The hollow grip on a desk's crank needs its open end closed. Datum: the grip's end face. The grip is 20.4 mm across there, and a 0.4 mm chamfer round its edge leaves the face itself 19.6 mm across. Its bore is 17 mm at the mouth, and 3 mm in there is a rounded groove, 17.7 mm across at its deepest. The head of the screw that the grip turns on lies 30 mm down the bore. Fitters push the closure in by thumb. It should stay in through daily handling, yet come out with a thin blade if the screw ever needs tightening. It carries no working load, but the user's palm rests on it, so no sharp edges. The grip is polypropylene in dark grey and the two should match. 20,000 a year.

Thumb pressure in, blade out: that calls for a shallow snap with rounded flanks both ways. I mould the cap in the same dark grey polypropylene as the grip.

The disc is 20.4 mm across, flush with the grip, and 3 mm thick, with its outer edge rounded to 1 mm for the palm. Behind it a hollow spigot, 16.7 mm across and 6 long, guides the cap with 0.3 mm of play. Its wall thins from 1.45 mm at the disc to 1.3 mm at the tip, thin enough to give as it snaps in.

Two beads, each 6 mm wide, sit on opposite sides 3 mm behind the disc, where the groove is. They measure 17.6 mm across, so each has to pass 0.3 mm of the bore's edge. A full ring would be much stiffer to push in. The beads are rounded to a 0.8 mm radius, so a blade under the rim lifts them out again without tearing.

The model, in CadQuery:

```python
"""Grip cap."""

from math import radians, tan
import cadquery as cq

DRAFT = 0.6
RUN_PLAY = 0.3
GRIP_D = 22
GRIP_L = 75
GRIP_CAP_T = 3
GRIP_BORE = 17
SPIGOT_L = 6
SPIGOT_WALL = 1.6
BEAD_D, BEAD_R, BEAD_L = 17.6, 0.8, 6  # the cap's two snap beads, rounded so that it can be prised off
GRIP_END_D = GRIP_D - 2 * GRIP_L * tan(radians(DRAFT))

beads = (
    cq.Workplane(obj=cq.Solid.makeTorus(BEAD_D / 2 - BEAD_R, BEAD_R))
    .intersect(cq.Workplane("XY").box(GRIP_D, BEAD_L, SPIGOT_L))
    .translate((0, 0, -SPIGOT_L / 2))
)

cap = cq.Workplane("XY").circle(GRIP_END_D / 2).extrude(GRIP_CAP_T).faces(">Z").edges().fillet(1)

# spigot
spigot_r = (GRIP_BORE - RUN_PLAY) / 2
spigot_bore_r = GRIP_BORE / 2 - SPIGOT_WALL
draft_in = SPIGOT_L * tan(radians(DRAFT))  # both walls thin towards the tip
spigot = (
    cq.Workplane("XZ")
    .polyline(
        [
            (spigot_bore_r, 0),
            (spigot_r, 0),
            (spigot_r - draft_in, -SPIGOT_L),
            (spigot_bore_r + draft_in, -SPIGOT_L),
        ]
    )
    .close()
    .revolve(360, (0, 0, 0), (0, 1, 0))
)

result = cap.union(spigot).union(beads)
```
